An extension spring hooks onto each of two plastic arms; this is the post that it hooks onto. It moves to another hole when a therapist changes the level of help, so it must come out undamaged.

The arm is 8 mm acetal with 8 mm reamed holes. At each hole its back is sunk 3 mm deep, 13.2 mm across, and a gear covers the back once the arm is mounted. The spring is 16 mm across and lies parallel to the arm; it must not rub on it. Its end loop has a 7.5 mm bore in 2.3 mm wire, with the coils right behind that bore, and a 1.5 mm safety cord shares the same place. Neither may slip off, yet both must come off from the outside with hand tools. The loop swivels at every step.

The pull is 232 N at most. A linkage passes 23 mm above the arm's face. Expect sweat and rain. Twenty a year.

The pull acts well above soft plastic, so the pin needs a broad foot and a joint that doesn't preload the acetal. It is turned from 16 mm hexagon bar in 303 stainless, which cuts cleanly. Rain does it no harm, but its sulphur lets salty sweat pit it in time, so the pin is wiped dry and greased afresh on the outside whenever it is moved. Its thread stays free of grease, because threadlocker holds the screws.

A shoulder 9 mm high puts the loop's centre 11 mm above the arm, so the 16 mm spring clears it by 3 mm. The neck is 7 mm across and 4 mm long, room for wire and cord side by side.

The spring's designer is asked for drawn-out loops, still 7.5 mm wide but 13.5 mm long inside. With round 7.5 mm loops the coils would start 7.5 - 3.5 = 4 mm from the pin's axis, but the 10 mm shoulder reaches out 5 mm and the 16 mm washer over the loop 8 mm. With the longer loops they start 10 mm from the axis, clear of the hexagon's corners too. The two loops add 12 mm, so the spring is to have 64 coils instead of 69, which takes off 5 × 2.3 = 11.5 mm. Fewer coils make it stiffer by 69/64, so it is to be wound with 38 N of initial tension instead of 52. Its greatest pull then stays at 38 + (232 - 52) × 69/64 = 232 N; at its shortest, in the middle holes, it pulls 90 N instead of 100.

About the middle of its seat the pin is pried with 232 N × 13.5 mm = 3.1 N m. The 2.5 mm thick hexagon spreads this over the arm's face. The 7.97 mm shank is 4.95 mm long, 0.05 less than the acetal there, so a washer drawn onto its end meets metal and only nips the plastic.

One M4 thread runs right through. It takes that screw from behind and, from outside, the one whose washer shuts in the loop. Even if the hollow shank took all the bending at the arm's face, it would see 55 MPa.

The model, in OpenSCAD:

```openscad
// Spring pin.

$fn = 96;

HUB_H = 8;
ARM_T = HUB_H;
SEAT_D = 8;
PIN_AF = 16;
PIN_HEX_H = 2.5;
PIN_D = 10;
// the spring's loop and the cord's eye lie on the greased neck, shut in by a washer wider than the loop
PIN_NECK_D = 7;
PIN_NECK_L = 4;
PIN_H = 13;
PIN_SINK = 3;
PIN_NIP = 0.05;
PIN_SHANK_L = ARM_T - PIN_SINK - PIN_NIP;
LEAD_IN = 0.3;
RUN = 0.03;
BORE_D = 4;
eps = 0.01;

// A hexagon bar, whose flats face +y and -y.
module hexagon_bar(flats, h) {
    cylinder(h = h, d = flats / cos(30), $fn = 6);
}

// The shank hangs below z = 0 and runs up into the hexagon.
module shank() {
    d = SEAT_D - RUN;
    rotate_extrude()
        polygon([
            [0, -PIN_SHANK_L],
            [d / 2 - LEAD_IN, -PIN_SHANK_L],
            [d / 2, -PIN_SHANK_L + LEAD_IN],
            [d / 2, PIN_HEX_H / 2],
            [0, PIN_HEX_H / 2]
        ]);
}

// The hexagon stands on the arm at z = 0.
module spring_pin() {
    difference() {
        union() {
            hexagon_bar(PIN_AF, PIN_HEX_H);
            shank();
            translate([0, 0, PIN_HEX_H / 2])
                cylinder(h = PIN_H - PIN_NECK_L - PIN_HEX_H / 2, d = PIN_D);
            translate([0, 0, PIN_HEX_H])
                cylinder(h = PIN_H - PIN_HEX_H, d = PIN_NECK_D);
        }
        // M4, for a screw from each end
        translate([0, 0, -PIN_SHANK_L - eps])
            cylinder(h = PIN_SHANK_L + PIN_H + 2 * eps, d = BORE_D);
    }
}

spring_pin();
```
